- An exoskeleton's thigh and shank are set to each wearer's length by sliding a slotted bar along a link. This part presses the bar against the link and holds the setting.
- The bar has two parallel slots, 6.6 mm wide, 28 mm apart. It is 52 mm wide in the thigh and 48 in the shank.
- The link behind it has four M6 threads in a 28 mm square.
- Thigh: the clamped face lies beside the wearer's leg, which can't feel pressure.
- Shank: a hose holder is screwed onto the clamp with two M4 screws, 44 mm apart, midway between the upper and lower threads.
- The joint must hold 1,500 N along the bar, with plenty in hand for a stumble.
- It is loosened and reset for every new wearer. Twelve a year; one design for both places.

Screw heads directly on the slots would bear on two narrow edges, so one plate spreads all four. At 9 kN each and a friction of 0.2 they hold 4 × 9 × 0.2 = 7.2 kN, nearly five times the 1,500 N.

The plate is 52 by 46 mm with 8 mm corners, which spans both slots in either bar. It is 6 mm thick. An M6 countersunk head takes 3.7 mm of that, so the heads lie flush beside the wearer's thigh and more than 2 mm of straight hole remains under them. Two M4 threads, 22 mm to each side of the middle, carry the hose holder. The thigh doesn't use them, but one piece then serves both places.

I mill it from heat-treated 42CrMo4, so that countersinks and short threads stay sound through many resettings. Tumbling rounds the edges that a hand or leg can meet, and blackening is enough indoors.

CAD program (FreeCAD, mm):

```python
"""Clamp plate. Spreads the four screws of a length setting over its slots: 4 x 9 kN hold 7 kN by friction."""

import FreeCAD as App
import Part
from FreeCAD import Vector

CLEAR = {3: 3.4, 4: 4.5, 5: 5.5, 6: 6.6, 8: 9}
SUNK_HEAD = {4: (8.96, 2.48, 2.5), 5: (11.2, 3.1, 3), 6: (13.44, 3.72, 4)}
CLAMP_Y = 14
SHANK_CLAMPS = (392, 420)
CLAMP_PLATE = (52, 46, 6)
COMB_SCREW_X = 22


def oblong(width, height, thickness, radius):
    box = Part.makeBox(width, height, thickness, Vector(-width / 2, -height / 2, 0))
    upright = [e for e in box.Edges if e.BoundBox.ZLength > thickness / 2]
    return box.makeFillet(radius, upright)


def holes(start, end, diameter, at):
    return [Part.makeCylinder(diameter / 2, end - start, Vector(x, y, start)) for x, y in at]


def sink(face, top, bore, at):
    """A 90 degree countersink or lead-in, from diameter top on the face down to the bore."""
    depth = (top - bore) / 2
    return [Part.makeCone(bore / 2, top / 2, depth, Vector(x, y, face - depth)) for x, y in at]


def sunk_holes(face, back, size, at):
    return holes(back, face, CLEAR[size], at) + sink(face, SUNK_HEAD[size][0], CLEAR[size], at)


def clamp_screws():
    return [(u, s * (SHANK_CLAMPS[1] - SHANK_CLAMPS[0]) / 2) for u in (-CLAMP_Y, CLAMP_Y) for s in (-1, 1)]


plate = oblong(*CLAMP_PLATE, 8)
for tool in sunk_holes(CLAMP_PLATE[2], 0, 6, clamp_screws()):
    plate = plate.cut(tool)
for tool in holes(0, CLAMP_PLATE[2], 4, [(COMB_SCREW_X, 0), (-COMB_SCREW_X, 0)]):
    plate = plate.cut(tool)

result = plate.removeSplitter()
Part.show(result)
```
